- Holds the front of a drone's thin plastic canopy to a metal pillar of the frame, and finds its place again each time the canopy is refitted.
- Datum: the pillar's upright axis, and the plane of the canopy's rim.
- Pillar: a 6 mm round head whose flat top is 3.2 mm above the rim plane. A nut round it, 10 mm across flats, ends 0.2 mm above that plane.
- An M3 screw comes up through the pillar; its tip ends 8.3 mm above the rim plane.
- Canopy: the flat inner face of its front facet is 15.2 mm from the axis at the rim plane, and leans 15° toward the axis going up. It is 0.75 mm thick and can't take a screw.
- Gasket: a foam strip on the frame under the canopy's rim, 11 to 17 mm from the axis. Where the rim doesn't press it, it stands 1.2 mm above the rim plane.
- Load: about 8 N in a hard landing.
- 150 a year.

A sloping pad, a locating recess and a thread have to fit in a piece about the size of a thimble. Printed PA12 makes that without a tool, and it bonds to the canopy with a gap-filling adhesive.

- The pad is 20 mm wide and runs from 1.5 to 11 mm above the rim, cut to the facet's 15°. Its underside clears the gasket by 0.3 mm. That gives about 197 mm² of bond, so 8 N is only 0.04 MPa.
- The 13 mm boss starts 0.7 mm above the rim plane, 0.5 mm clear of the nut.
- A 6.4 mm recess fits over the pillar's head. Its mouth is coned out to 9 mm, so the canopy centres itself as it is lowered.
- A flanged brass M3 insert goes in from below. Its flange stands on the pillar, so the screw clamps metal to metal and the nylon can't creep under it. The screw engages about 5 mm.

The part in CadQuery (millimetres):

```python
"""Nose post."""

import math
import cadquery as cq

ARM_Z = 424
BODY_APOTHEM = 192
FRAME_T, PLATE_GAP = 1, 34
TOP_Z = ARM_Z + PLATE_GAP / 2
ROOF_Z = TOP_Z + FRAME_T
PILLAR_R = 176
SPIGOT_NUT_H = 3
PILOT_H = 3  # a pillar's head stands over its nut and locates the canopy
SPIGOT_HEAD = FRAME_T + SPIGOT_NUT_H + PILOT_H
GASKET_T = 4
GASKET_SQUEEZE = 1.2
RIM_Z = ROOF_Z + GASKET_T - GASKET_SQUEEZE
CANOPY_WALL = 0.75
NOSE_DRAFT = 15
POST_D, POST_W, POST_H, POST_LIFT = 13, 20, 11, 1.5
POST_MOUTH, POST_SEAT_D, POST_SEAT_H = 9, 6.4, 2.5  # coned recess for a pillar's head
INSERT_D = 4
INSERT_FLANGE = (5.5, 0.6)


def skirt_apothem(z, draft, wall):
    return BODY_APOTHEM - z * math.tan(math.radians(draft)) - wall / math.cos(math.radians(draft))


draft = NOSE_DRAFT

foot = TOP_Z + SPIGOT_HEAD - POST_SEAT_H - RIM_Z
near, far = ((skirt_apothem(z, draft, CANOPY_WALL) - PILLAR_R, z) for z in (POST_LIFT, POST_H))

barrel = cq.Workplane("XY", origin=(0, 0, foot)).circle(POST_D / 2).extrude(POST_H - foot)

post = (
    cq.Workplane("XZ")
    .polyline([(0, POST_LIFT), near, far, (0, POST_H)])
    .close()
    .extrude(POST_W / 2, both=True)
    .edges("|Z")
    .fillet(3)
    .union(barrel)
    .faces("<Z")
    .workplane(origin=(0, 0, 0))
    .cskHole(POST_SEAT_D, POST_MOUTH, 90, depth=POST_SEAT_H + INSERT_FLANGE[1])
    .faces("<Z")
    .workplane(origin=(0, 0, 0))
    .hole(INSERT_D)
)

result = post
```
